Design the lid for the open end of a robot's wrist. Staff take it off to reach the electronics. Visitors touch it and may be bumped by it.

The wrist ends in a flat ring face, 100 mm outside and 89 mm inside; take that face as the datum. Four M3 threads, 7.5 mm deep, lie in 9 mm wide bosses flush with the face, on an 80 mm circle at 0°, 90°, 180° and 270°. A foam gasket, 1.5 mm thick when free, sticks to the face and seals when squeezed to 1 mm. It has a free eye of 6 mm at each screw.

Limits: no more than 10 mm above the face, outer edge rounded by at least 5 mm, no screw head standing out. Protection IP65, 0 to 45 °C, light knocks. Quantity: 400 a year.

It should be light, smooth and tough against knocks, so I mould it in PC-ABS. Every surface draws along one axis, so the mould needs no slides.

- **Shell:** 100 mm across, 8 mm high, hollow underneath, with 3 mm walls. The side tapers by 0.3 mm for release. With the gasket it stands 9 mm above the wrist.
- **Edge:** a 7 mm radius, nearly the full height, leaves no corner to hit someone.
- **Screws:** four posts carry the heads 5 mm below the top. Each head sits in a countersink just above the wrist, so the screw clamps a short solid post and doesn't bend the lid's top. An M3 × 10 still gets 6 mm of thread.
- **Gasket squeeze:** a 6 mm boss under each post stands 1 mm proud and lands on the metal. That sets the foam's squeeze as long as the plastic holds. At 1 N m, which a steel M3 takes, the screw would press about 1,700 N onto the boss's 19 mm²: 87 MPa, where PC-ABS yields near 50. So tighten each screw to only 0.2 N m above its running torque, which gives 17 MPa.

The model, in FreeCAD:

```python
"""End cap. z points out of the wrist; z = 0 is the rim's underside, 1 mm above the wrist's face."""

import math
import FreeCAD as App
import Part
from FreeCAD import Vector

SMALL_R = 50
CLEARANCE = {2.5: 2.9, 3: 3.4, 4: 4.5, 5: 5.5, 6: 6.6, 8: 9}  # ISO 273
SUNK_HEAD = {3: (6.72, 2), 4: (8.96, 2.5), 5: (11.2, 3)}  # ISO 10642: across, key
GASKET = 1
SPACER = (1.6, 3)
END_CAP, END_CAP_EDGE = 8, 7
END_WALL, END_CAP_BOLTS = 3, 40


def polar(r, angle):
    return r * math.cos(math.radians(angle)), r * math.sin(math.radians(angle))


def circle_of(r, count, start=0):
    return [polar(r, start + 360 * k / count) for k in range(count)]


def turned(profile):
    """Revolves (r, z) corners about the z axis."""
    points = [Vector(r, 0, z) for r, z in profile]
    section = Part.Face(Part.makePolygon(points + points[:1]))
    return section.revolve(Vector(0, 0, 0), Vector(0, 0, 1), 360)


def domed(r_bottom, r_top, height, edge):
    """A cone on z = 0 whose top edge is rounded."""
    cone = Part.makeCone(r_bottom, r_top, height)
    top = [e for e in cone.Edges if e.CenterOfMass.z > height - 0.01]
    return cone.makeFillet(edge, top)


END_CAP_SCREWS = circle_of(END_CAP_BOLTS, 4)

hollow = domed(SMALL_R - END_WALL, SMALL_R - END_WALL - 0.2, END_CAP - END_WALL, END_CAP_EDGE - END_WALL)
for x, y in END_CAP_SCREWS:
    hollow = hollow.cut(Part.makeCone(5.2, 5.5, END_CAP, Vector(x, y, 0)))

cap = domed(SMALL_R, SMALL_R - 0.3, END_CAP, END_CAP_EDGE).cut(hollow)
for x, y in END_CAP_SCREWS:
    cap = cap.fuse(Part.makeCylinder(SPACER[1], GASKET, Vector(x, y, -GASKET)))
cap = cap.removeSplitter()

head, hole = SUNK_HEAD[3][0] / 2, CLEARANCE[3] / 2
screw = turned([(0, -GASKET), (hole, -GASKET), (hole, END_WALL - head + hole), (head + 0.1, END_WALL + 0.1), (head + 0.3, END_CAP), (0, END_CAP)])
for x, y in END_CAP_SCREWS:
    cap = cap.cut(screw.translated(Vector(x, y, 0)))

result = cap.removeSplitter()
Part.show(result)
```
